- Raises and lowers one corner of a mower deck. Four per machine, 600 a year. Datum: the axis of a 28 mm steel cross shaft that turns the crank.
- Deck pin: a 12 mm shoulder, 10 mm long, 284 mm behind and 186 mm below the shaft at mid-height.
- Tie rod to the neighbouring shaft's crank: its pivot is 100 mm straight above the shaft in the same position. A shoulder screw with an M10 thread comes through the rod.
- From there the shaft turns 17 degrees to raise the deck and 21 to lower it.
- The upper end works in a 14 mm wide slot in a sheet floor.
- If the deck jams, either arm may have to pass the shaft's full 375 N m.
- Wet clippings and dust; nobody will grease it.

All three points lie in one plane, so the crank is a flat plate: two tapering arms from a boss of 24 mm radius to eyes of 16 mm. The deck arm is 340 mm long. The tie-rod arm stands upright at mid-height, so over the set travel it leans no more than about 21 degrees and keeps its leverage on the rod.

At 8 mm thick it passes the 14 mm slot with 3 mm on each side. In a jam the long arm sees about 350 N m where it leaves the boss. There it is 47 mm deep, which gives 120 MPa, so S235 will do.

It is laser-cut, with a 28.3 mm hole that slips over the shaft for welding. The deck eye is reamed to 14 mm afterwards for a dry plastic bush, which needs no grease. The upper eye is tapped M10 for the tie rod's screw.

CAD program (build123d, mm):

```python
"""Bell crank."""

import math
from build123d import *

SIDES = (-1, 1)  # signs for the two tangents of an arm
TUBE = (40, 3, 5)
RAIL_Z = 345
RAIL_TOP = RAIL_Z + TUBE[0] / 2
CUT = 110
BLADE_DROP = 70
BLOCK_H = 36.5
LIFT_Z = RAIL_TOP + BLOCK_H
LIFT_TUBE = 28
WELD_PLAY = 0.3
ARM = 340
CRANK = 100
LINK_T = 8
EYE_R = 16
BOSS_R = 24
PIN_RISE = 35
PIN_BUSH = 14
DECK_Z = CUT + BLADE_DROP
ARM_DROP = LIFT_Z - DECK_Z - PIN_RISE
ARM_REACH = math.sqrt(ARM**2 - ARM_DROP**2)


def sheet_holes(plane, thickness, d, spots):
    with Locations(*[plane.location * Pos(*spot, thickness / 2) for spot in spots]):
        Cylinder(d / 2, thickness + 1, mode=Mode.SUBTRACT)


def strap_outline(a, radius_a, b, radius_b):
    """Two circles and the web between their tangents."""
    a, b = Vector(*a), Vector(*b)
    lean = math.degrees(math.acos((radius_a - radius_b) / (b - a).length))
    ways = [(b - a).normalized().rotate(Axis.Z, s * lean) for s in SIDES]
    with BuildSketch(mode=Mode.PRIVATE) as outline:
        for centre, radius in ((a, radius_a), (b, radius_b)):
            with Locations(centre):
                Circle(radius)
        Polygon(a + ways[0] * radius_a, b + ways[0] * radius_b, b + ways[1] * radius_b, a + ways[1] * radius_a, align=None)
    return outline.sketch


pin = (-ARM_REACH, -ARM_DROP)
with BuildPart() as crank:
    with BuildSketch():
        add(strap_outline((0, 0), BOSS_R, pin, EYE_R))
        add(strap_outline((0, 0), BOSS_R, (0, CRANK), EYE_R))
    extrude(amount=LINK_T / 2, both=True)
    for d, spot in ((LIFT_TUBE + WELD_PLAY, (0, 0)), (PIN_BUSH, pin), (10, (0, CRANK))):
        sheet_holes(Plane.XY.offset(-LINK_T / 2), LINK_T, d, [spot])

result = crank.part
```
